- One of four free-running wheels of a pool floor robot; also its bumper against walls.
- Datum: the wheel's axis, with z = 0 on its inner face.
- The axle is 8 mm across and lies 65 mm above the floor.
- Two flanged plain bushes press in from opposite ends, with their thrust faces at z = 0 and z = 21. Each has a 13.6 x 1.5 mm flange and an 11 mm barrel 5 mm long, with a locking ring 0.15 mm high centred 4.6 mm from the thrust face.
- A 12 mm washer and screw head on the axle's end reach from z = 21.5 to 24.7 and should be shielded from walls. The axle slides in the tray: with both its wheels pushed inward, they can stand up to 1.5 mm further out.
- A magnet, 6 mm across and 3 mm thick, passes a sensor at 43 mm radius. It is potted under 0.8 mm of epoxy at the inner face.
- The shell's arch has a radius of 72 mm; the carton leaves 46 mm outward from z = 0.
- Load: 150 N when the full robot is set down on one wheel.
- Chlorinated water and sun. 80,000 a year.

With the axle 65 mm up, the wheel is 130 mm across. I make it 27 mm wide, so that its rim stands 2.3 mm beyond the screw head when the axle is in the middle of its play. With the play all on one side, the head reaches z = 26.2, and the rim is still 0.8 mm ahead. If the wheel were 26 mm wide, the head would then stand 0.2 mm beyond the rim and could touch the wall first. ASA stands the sun and takes knocks.

A solid disc would sink and warp in the mould, so everything is thin. The rim is about 3.4 mm thick. Six spokes, 17 mm wide, are channels open at the back, with side walls of about 2 mm. The windows between them let water through, and all but the ring grooves in the hub comes off a plain two-part mould. Six 1.2 mm ribs tie the hub's core to a sleeve round it. Thirty-six shallow grooves cross the tread.

The bush seats are 10.9 mm, a press of 0.1 mm on the barrel, with a groove for each locking ring. These grooves are undercuts 0.22 mm deep: the mould must first draw the steel from round the hub, then strip the warm hub off its core pins, which stretches the seats by 4%. The first mouldings must show that the grooves stay whole. Between them the bore clears the axle at over 9 mm. A boss behind one spoke holds the magnet in a 6.15 mm pocket, 3.8 mm deep, which leaves the 0.8 mm for epoxy.

The part in build123d (millimetres):

```python
"""Wheel. z = 0 is the inner side; the spoke with the magnet points along -y."""

import math
from build123d import *

WHEEL_D = 130
WHEEL_W = 27  # the rim meets a wall before the screw head does, wherever the axle lies in its play
SPOKES, SPOKE_W, SPOKE_BACK, TREADS = 6, 17, 16, 36
BUSH_D, BUSH_L, BUSH_FLANGE, HUB_L = 11, 5, 1.5, 21
BEAD_Z, BEAD = 4.6, 0.15  # the ring that locks a bush in its hub
MAGNET_R, MAGNET_D, MAGNET_T, POTTING = 43, 6, 3, 0.8  # the magnet lies under epoxy
FLIP = Rot(180, 0, 0)


def slope(degrees):
    return math.tan(math.radians(degrees))


def polar(r, degrees):
    return r * math.cos(math.radians(degrees)), r * math.sin(math.radians(degrees))


def rod(d, z0, z1, draft=0, mode=Mode.ADD):
    """A round feature of diameter d at z0 that narrows by its draft on the way to z1."""
    h, way = abs(z1 - z0), Plane((0, 0, z0), x_dir=(1, 0, 0), z_dir=(0, 0, z1 - z0))
    add(Solid.make_cone(d / 2, d / 2 - h * slope(draft), h, way) if draft else Solid.make_cylinder(d / 2, h, way), mode=mode)


def block(length, width, z0, z1, draft, r=0, mode=Mode.ADD):
    """A rectangular feature, with corners of radius r, that narrows by its draft on the way from z0 to z1."""
    with BuildPart() as feature:
        for z, less in ((z0, 0), (z1, abs(z1 - z0) * slope(draft))):
            with BuildSketch(Plane.XY.offset(z)):
                RectangleRounded(length - 2 * less, width - 2 * less, r - less) if r else Rectangle(length - 2 * less, width - 2 * less)
        loft(ruled=True)
    add(feature.part, mode=mode)


def turned(points, arc=360, mode=Mode.ADD):
    """A section (r, z, and a corner radius where there is one) revolved about z; a part of a turn lies evenly about +x."""
    with BuildPart() as feature:
        with BuildSketch(Plane.XZ):
            outline(points)
        revolve(axis=Axis.Z, revolution_arc=arc)
    add(feature.part, rotation=(0, 0, -arc / 2 if arc < 360 else 0), mode=mode)


def outline(points, mode=Mode.ADD):
    """A polygon in the open sketch; a third number rounds that corner."""
    with BuildSketch() as shape:
        add(Face(Wire.make_polygon([p[:2] for p in points])))
        for p in points:
            if len(p) > 2:
                fillet(shape.vertices().sort_by_distance((*p[:2], 0))[0], p[2])
    add(shape.sketch, mode=mode)


def wheel_window(z, more):
    """The opening between two spokes, so much larger than its narrowest outline."""
    with BuildSketch(Plane.XY.offset(z)) as window:
        apex = (SPOKE_W / 2 - more) / math.sin(math.pi / SPOKES)
        with Locations((apex, 0)):
            outline([(0, 0), polar(80, -180 / SPOKES), polar(80, 180 / SPOKES)])
        Circle(WHEEL_D / 2 - 7.8 + more, mode=Mode.INTERSECT)
        fillet(window.vertices(), 3.6 + more)
    return window.sketch


BUSHES = [Pos(0, 0, 0), Pos(0, 0, HUB_L) * FLIP]


def bead(r, high, half):
    """The section of a bush's ring, or of its groove."""
    return [(r, BEAD_Z - half - 0.4), (r + high, BEAD_Z - half), (r + high, BEAD_Z + half), (r, BEAD_Z + half + 0.4)]


r, face = WHEEL_D / 2, WHEEL_W - 1
with BuildPart() as wheel:
    turned([(0, SPOKE_BACK), (r - 3.6, SPOKE_BACK), (r - 3.4, 0.5), (r - 2.9, 0), (r - 0.3, 0, 2), (r, face - 2), (r - 0.9, WHEEL_W - 0.6), (r - 2, WHEEL_W), (r - 3.3, WHEEL_W), (r - 4.2, face),
            (17.4, face), (16.8, WHEEL_W, 0.5), (15.4, WHEEL_W, 0.5), (14.4, face - 1), (0, face - 1)])
    with BuildPart(mode=Mode.SUBTRACT):  # the spokes are channels, open at the back
        turned([(0, SPOKE_BACK), (r - 3.8, SPOKE_BACK), (r - 3.9, face - 2.8), (15, face - 2.8), (14, face - 3.5), (0, face - 3.5)])
        with PolarLocations(0, SPOKES):
            add(Solid.make_loft([wheel_window(z, more).wire() for z, more in ((SPOKE_BACK - 1, 1.8), (face, 2))], True), mode=Mode.SUBTRACT)
    turned([(17.9, 2), (19.5, 2), (19.8, face - 1), (17.6, face - 1)])
    rod(16, BUSH_FLANGE, face - 2, -0.6)
    with PolarLocations(13, SPOKES, 180 / SPOKES):
        block(11, 1.2, 3, face - 2, -0.6)
    with Locations((0, -MAGNET_R)):
        rod(MAGNET_D + 3.2, 0, face - 2, -0.6)
        rod(MAGNET_D + 0.15, 0, POTTING + MAGNET_T, mode=Mode.SUBTRACT)
        rod(MAGNET_D - 1.4, 0, face - 3.5, 0.6, Mode.SUBTRACT)
    with PolarLocations(0, SPOKES):
        add(Solid.make_loft([wheel_window(z, more).wire() for z, more in ((SPOKE_BACK - 0.5, 0), (face - 0.8, 0.15), (face + 0.2, 1.1))], True), mode=Mode.SUBTRACT)
    with PolarLocations(38, SPOKES, 180 / SPOKES):  # a groove along each spoke
        block(32, 5.4, face + 0.2, face - 1, 35, 2.6, Mode.SUBTRACT)
    with PolarLocations(r - 0.1, TREADS, 180 / TREADS):
        rod(2, -1, WHEEL_W, 0.6, Mode.SUBTRACT)
    with Locations(*BUSHES):  # seats of the bushes
        seat, end = BUSH_D / 2 - 0.05, BUSH_FLANGE + BUSH_L + 0.3
        turned([(0, BUSH_FLANGE), (seat, BUSH_FLANGE), *bead(seat, BEAD + 0.07, 0.45), (seat, end), (0, end)], mode=Mode.SUBTRACT)
    rod(BUSH_D - 1.2, 0, HUB_L, 1, Mode.SUBTRACT)
    rod(14, HUB_L - BUSH_FLANGE, WHEEL_W, -2, Mode.SUBTRACT)

result = wheel.part
```
